Sixteen of these go into each dish filler, 800 a year. They guide the lowest dishes of a stack at the front of a rack, where there are no full-height rods.

Datum: the lane's centre, on top of the rack's 10 mm aluminium plate. The pins stand in M5 through threads on a radius of 50.5, at 39° either side of straight forward. Together with the rods they must leave a clear circle of 93. Dish lids are 90.6 across. The two lowest lids reach 31 above the plate and need close guiding. Higher up, a lid can stand up to 3.9 forward of centre, and it must find its way down between the pins by itself.

Loads are light: a stack's sideways push and a careless hand. The racks are washed with hot water.

The thread circle and the clear circle fix the diameter: 2 × (50.5 − 46.5) = 8 mm. I turn the pin from 8 mm stainless 303 bar, which machines freely and stands washing.

It rises 44 mm above the plate. The lower 35 mm are cylindrical, which covers the two lowest lids with 4 mm to spare. The upper 9 mm taper to a tip of 2.4 mm. A lid standing 3.9 mm forward overlaps the full pin by about 1.8 mm. It still clears the narrow tip by about 1 mm, so it meets the cone and slides inward.

Below the shoulder is an M5 stud 9 mm long, which stays inside the 10 mm plate and leaves the underside clear. A relief under the shoulder lets it seat flat on the plate, and that squares the pin.

CAD program (FreeCAD, mm):

```python
"""Rack pin, drawn about its own axis, not the lane's centre; z = 0 is the top of the rack's plate."""

import FreeCAD as App
import Part
from FreeCAD import Vector

PITCH = {2: 0.4, 3: 0.5, 4: 0.7, 5: 0.8, 6: 1.0, 8: 1.25}
ROD_D = 8
PIN_L = 44
PIN_POINT = 9
STUD, STUD_L = 5, 9


def turned(*points):
    """A body of revolution about z through the points (radius, z)."""
    outline = [Vector(x, 0, z) for x, z in points]
    section = Part.Face(Part.makePolygon(outline + outline[:1]))
    return section.revolve(Vector(0, 0, 0), Vector(0, 0, 1), 360)


def stud(size, length):
    """The outline of a threaded stud below z = 0, with its relief."""
    root = size / 2 - 0.7 * PITCH[size]
    return [(0, -length), (root, -length), (size / 2, -length + size / 2 - root), (size / 2, -1.5), (root, -1.5), (root, 0)]


r = ROD_D / 2
result = turned(*stud(STUD, STUD_L), (r - 0.3, 0), (r, 0.3), (r, PIN_L - PIN_POINT), (1.2, PIN_L), (0, PIN_L))
Part.show(result)
```
